We need a dummy air intake for the chest of a palm-sized robot. Two sit on each robot, one on either side of the chest's central keel, so 40 a year of one design.

It mounts on the flat front of the chest, a wall 0.6 mm thick with free space behind. The wall has a 1.3 mm round hole, which is the datum, and 8.0 mm above it a slot 1.3 mm wide and 1.7 mm long, upright.

Room from the datum: 3.2 mm toward the keel, 4.0 mm outward, 2.1 mm down to a ledge and 9.7 mm up to the chest's top edge. It may stand 4 mm proud.

It carries no load but fingers. It should look deep, like a real intake with upright slats, and weigh next to nothing.

A decorative piece with fine slats, 40 a year, suits resin printing; no tool is needed.

The body is 6.2 mm wide and 10.3 mm high and stands 3.4 mm proud, with its top sloped back. A window 4.8 × 7.9 mm is sunk 1.2 mm into the front. Three slats, 0.7 mm wide at 1.25 mm pitch, stand in it. Their fronts are rounded and lie 0.2 mm below the frame, and the shadow between them gives the depth. A fingertip of 8 mm radius dips 0.4 mm into a window this wide, so it touches the slats; they stand on the floor along their whole length and bear it.

The back is hollowed 1.6 mm deep to save weight, which leaves a 0.6 mm floor behind the slats. The hollow stops 0.3 mm short of both pegs, so they grow from solid ends.

The pegs are 1.2 mm thick and 1.0 mm long, with tapered tips. The round hole places the grille and the slot takes up scatter in their distance. Both fits are loose, so the grille's back is glued to the chest.

The model, in build123d:

```python
"""Grille. It faces -y, with z up; the brief's datum, the round hole, is at x = 0, z = 43.7 on the chest's front, y = -12.6."""

from build123d import *

ADD, CUT = Mode.ADD, Mode.SUBTRACT
WALL = 0.6
LEAD_IN = 0.2
PEG = 1.2
PEG_LONG = 1.0
CHEST_Y = (-12.6, 6.5)
GRILLE_WIDE = 6.2
GRILLE_PEGS_Z = (43.7, 51.7)
SLAT_Z = (43.4, 51.3)
SLAT_PITCH = 1.25
SLATS = 3
GRILLE = [(-12.6, 42.7), (-16.0, 42.7), (-16.0, 51.9), (-13.2, 53.0), (-12.6, 53.0)]
PLANES = {"x": Plane.YZ, "y": Plane.XZ, "z": Plane.XY}
WAYS = {"x": Vector(1, 0, 0), "y": Vector(0, 1, 0), "z": Vector(0, 0, 1)}


def span(half):
    return (-half, half)


def outline(points, inset=0.0):
    """A polygon; a third number at a corner rounds it."""
    with BuildSketch() as sketch:
        Polygon(*[p[:2] for p in points], align=None)
        for u, v, r in (p for p in points if len(p) > 2):
            fillet(sketch.vertices().sort_by_distance((u, v, 0))[0], r)
        if inset:
            offset(amount=-inset, kind=Kind.INTERSECTION)
    return sketch.sketch


def laid(axis, level, sketch, frame=Location()):
    return frame * Pos(WAYS[axis] * level) * PLANES[axis].location * sketch


def plate(axis, ends, sketch, mode=ADD, frame=Location()):
    """Extrudes a sketch, drawn in (y, z), (x, z) or (x, y), between two levels on that axis."""
    way = (Rot(*frame.orientation) * Pos(WAYS[axis])).position
    extrude(laid(axis, min(ends), sketch, frame), abs(ends[1] - ends[0]), dir=way, mode=mode)


def block(xs, ys, zs, mode=ADD, frame=Location()):
    with Locations(frame * Pos(sum(xs) / 2, sum(ys) / 2, sum(zs) / 2)):
        Box(abs(xs[1] - xs[0]), abs(ys[1] - ys[0]), abs(zs[1] - zs[0]), mode=mode)


def point(axis, at, level):
    return PLANES[axis].from_local_coords((*at, 0)) + WAYS[axis] * level


def rod(axis, at, ends, d, mode=ADD, end_d=None, frame=Location()):
    """A round boss or hole from ends[0] to ends[1], a cone if end_d is given."""
    long, seat = abs(ends[1] - ends[0]), (Align.CENTER, Align.CENTER, Align.MIN)
    with Locations(frame * Plane(point(axis, at, ends[0]), z_dir=WAYS[axis] * (ends[1] - ends[0])).location):
        if end_d is None:
            Cylinder(d / 2, long, align=seat, mode=mode)
        else:
            Cone(d / 2, end_d / 2, long, align=seat, mode=mode)


def peg(axis, at, face, way):
    rod(axis, at, (face, face + way * (PEG_LONG - LEAD_IN)), PEG)
    rod(axis, at, (face + way * (PEG_LONG - LEAD_IN), face + way * PEG_LONG), PEG, end_d=PEG - 2 * LEAD_IN)


front, half = GRILLE[1][0], GRILLE_WIDE / 2
with BuildPart() as grille:
    plate("x", span(half), outline(GRILLE))
    block(span(half - 0.7), (front, front + 1.2), SLAT_Z, CUT)
    block(span(half - WALL), (front + 1.8, CHEST_Y[0]), (44.6, 50.8), CUT)
    for k in range(SLATS):
        x = (k - (SLATS - 1) / 2) * SLAT_PITCH
        plate("z", SLAT_Z, outline([(x - 0.35, front + 1.2), (x - 0.35, front + 0.2, 0.3), (x + 0.35, front + 0.2, 0.3), (x + 0.35, front + 1.2)]))
    for z in GRILLE_PEGS_Z:
        peg("y", (0, z), CHEST_Y[0], 1)

result = grille.part
```
